Three leads run from a box on a rescue worker's back to a powered arm. Half-way along a swinging aluminium link they pass through a window, where this part must grip them, so that movement at the hinges doesn't tug at the plugs.

- Window: 24 mm wide, 19 mm high, corner radius 6 mm, through a wall 14 mm thick.
- Leads: one of 4.5 mm and two of 3 mm diameter. They already carry moulded plugs 15 mm across, so they can't be threaded through small holes.
- Keep the leads apart, and off the window's metal edges.
- It must stay in place without screws while the link swings, and come out by hand for service.
- Outdoors all year: rain, sun and frost.
- Yearly need: 12.

The plugs decide the shape. They pass through the empty window first; then each lead is laid sideways into its hole through a 0.8 mm slit, and the bush is pushed in round them.

The holes are as wide as their leads. The outline is 24.8 × 19.8 mm, 0.8 mm over the window each way, so the squeeze holds the bush in place and tightens the rubber on the leads. The thick lead sits below the middle and the two thin ones above, with about 6.6 mm of rubber between neighbours. The thinnest outer wall, under the thick lead, is 2.45 mm.

EPDM stands sun, ozone and frost. At 12 mm thick, the bush lies 1 mm inside each face of the wall, where nothing catches it. Outline, holes and slits all run straight through, so it is cut from sheet and needs no mould.

CAD program (OpenSCAD, mm):

```openscad
// Cable bush.

$fn = 96;

SWING_WINDOW = [24, 19, 6];  // width, height, corner radius
CABLE_BUSH_T = 12;
// each lead's diameter, and its place from the middle where the three lie close together
BUNDLE = [
    [4.5, [0, -2.6]],  // motor
    [3, [-2.4, 2]],    // encoder
    [3, [2.4, 2]],     // sensor
];
BUSH_SPREAD = 2;  // the leads lie so many times further apart in the cable bush

width = SWING_WINDOW[0];
height = SWING_WINDOW[1];
r = SWING_WINDOW[2];

module rounded_rectangle(w, h, r) {
    offset(r = r)
        square([w - 2 * r, h - 2 * r], center = true);
}

// a lead's hole, with the slit that opens it to the nearer long side
module lead_cutout(d, place) {
    translate(BUSH_SPREAD * place) {
        circle(d = d);
        translate([-0.4, place[1] > 0 ? 0 : -height])
            square([0.8, height]);
    }
}

linear_extrude(height = CABLE_BUSH_T, center = true)
    difference() {
        rounded_rectangle(width + 0.8, height + 0.8, r);
        for (lead = BUNDLE)
            lead_cutout(lead[0], lead[1]);
    }
```
